A conveyor's head shaft is slid into its hood through a slot in each side wall. Once the shaft is in, the open front of the slot must be shut from inside.

From the discharge end and the casing's underside:
- the wall is 3 mm thick and starts at 3 mm; the slot is 40 high, centred at height 69.6;
- the shaft is 25 mm in diameter, and its axis can be set anywhere from 169.5 to 219.5 mm;
- outside the wall, a plate that travels with the shaft shuts the slot from 67 mm ahead of the axis;
- a curved chip shroud, 2 mm thick, must be carried on the inner face. It has an inside radius of 57.4 about the point 171, 69.6, and its level top lies at 127 to 129;
- two M4 countersunk screws enter from outside at 40 and 98 mm, height 120, and no spanner reaches inside;
- comes off whenever the belt is taken out.

The length is settled by the shaft's two extremes. With the shaft right back, the outer plate starts at 219.5 − 67 = 152.5 mm, so the cover has to reach past that. With the shaft right forward, its surface is at 169.5 − 12.5 = 157. I end the cover at 154, which laps 1.5 mm at one extreme and clears 3 mm at the other.

It is a flat laser blank of 2 mm S235, from 4 to 154 mm long and from 36 to 130 high. The lower edge laps the slot by 13.6 mm. The upper edge goes well beyond the slot because the screws and the upper part of the shroud's curve lie there.

Two holes of 4.5 mm match the screws. Weld nuts behind them do away with the spanner, and they sit ahead of the shroud, clear of its curve. Corners are rounded to 3 mm, as hands guide the piece in.

The model, in build123d:

```python
"""Slot cover. Shuts the open end of the shaft's slot from inside. Origin: the casing's, in y and z."""

from build123d import *

CLEAR = {4: 4.5, 5: 5.5, 6: 6.6, 8: 9, 10: 11, 12: 13.5}  # clearance holes
THIN = 2
SLOT_COVER_Y = (4, 154)
SLOT_COVER_Z = (36, 130)
SLOT_SCREWS = ((40, 120), (98, 120))


def window(u, v, radius=0):
    """A rectangle from u[0] to u[1] and from v[0] to v[1]."""
    with BuildSketch() as outline:
        with Locations((sum(u) / 2, sum(v) / 2)):
            Rectangle(abs(u[1] - u[0]), abs(v[1] - v[0]))
        if radius:
            fillet(outline.vertices(), radius)
    return outline.sketch


def discs(d, *places):
    with BuildSketch() as outline:
        with Locations(*(places or [(0, 0)])):
            Circle(d / 2)
    return outline.sketch


def across(x=0.0):
    """The plane of (y, z) at that x."""
    return Plane.YZ.offset(x)


CUT = Mode.SUBTRACT

with BuildPart() as part:
    with BuildSketch(across()):
        add(window(SLOT_COVER_Y, SLOT_COVER_Z, 3))
        add(discs(CLEAR[4], *SLOT_SCREWS), mode=CUT)
    extrude(amount=THIN / 2, both=True)

result = part.part
```
